Background: a hood keeps hands off the sprockets and chains at the top of a pile lift. Its rim is already settled, a band of 1.2 mm steel sheet; what is missing is the flat face that closes it toward the paper.

All positions are from the axis of the lift shaft:
- The rim's inner faces are 143.8 mm to one side, 213.8 mm to the other and 85.8 mm above, with inside corners of 40 mm radius. The rim ends 3 mm below the axis.
- The 26 mm shaft passes through the face and turns.
- Two posts, 10 mm across and tapped M5, meet the face from behind, 80 mm above the axis, at 110 mm toward the short side and 85 mm toward the long side.
- For service the hood must lift straight up while the shaft stays in place. Over one of this lift's two hoods stands the end block of the suction head's bars, 96 mm above the axis.
- There is no load but handling. Two per machine, 240 a year.

With no load to carry, the face can be as thin as the rim. I laser-cut it from the same 1.2 mm DC01, so both edges melt alike when it is welded in, and they are powder-coated together.

The outline follows the rim's inside, 357.6 mm wide and 88.8 mm high, with 40 mm corners. The rim then locates the face and no jig is needed for its position.

A closed hole would trap the shaft. Instead a notch of 20 mm radius round the shaft's axis runs out through the lower edge. It leaves 7 mm all round the 26 mm shaft, and the hood lifts off once two screws are out. That holds for only one of the two hoods. The other has 9 mm between its rim and the block above, and must rise 16 mm before its lower edge clears the shaft, so there the suction head has to come off first, with its bars.

Those screws pass through 5.5 mm holes into the posts. The holes' edges stay at least 2.4 mm from the edge of the sheet, which is enough for a cover that only carries itself.

The part in CadQuery (millimetres):

```python
"""Feed hood face.

x counts from the lift shaft's axis, with the short side toward -x; z counts from the floor, and the axis is at z = 940.
"""

import cadquery as cq

CLEAR = {3: 3.4, 4: 4.5, 5: 5.5, 6: 6.6, 8: 9, 10: 11, 12: 13.5}
SHEET = 1.2
CHAIN_PITCH = 12.7
LIFT_Z = 940
LIFTS = {"feed": (-215, LIFT_Z), "delivery": (-1745, LIFT_Z + 12 * CHAIN_PITCH)}
HOODS = {"feed": ((-145, 215), (937, 1027), 40), "delivery": ((-48, 385), (1040, 1142), 25)}  # x, z, radius
HOOD_POSTS_X = {"feed": (-110, 85), "delivery": (24, 262)}


def hood_posts(lift):
    return [(x, HOODS[lift][1][1] - 7) for x in HOOD_POSTS_X[lift]]


lift = "feed"
xs, zs, radius = HOODS[lift]

face = (
    cq.Workplane("XZ")
    .center(sum(xs) / 2, (zs[0] + zs[1] - SHEET) / 2)
    .rect(xs[1] - xs[0] - 2 * SHEET, zs[1] - SHEET - zs[0])
    .extrude(SHEET / 2, both=True)
    .edges("|Y and >Z")
    .fillet(radius)
)

slot = (
    cq.Workplane("XZ")
    .center(0, LIFTS[lift][1] - 50)
    .slot2D(140, 40, 90)
    .extrude(SHEET, both=True)
)

post_holes = (
    cq.Workplane("XZ")
    .pushPoints(hood_posts(lift))
    .circle(CLEAR[5] / 2)
    .extrude(SHEET, both=True)
)

result = face.cut(slot).cut(post_holes)
```
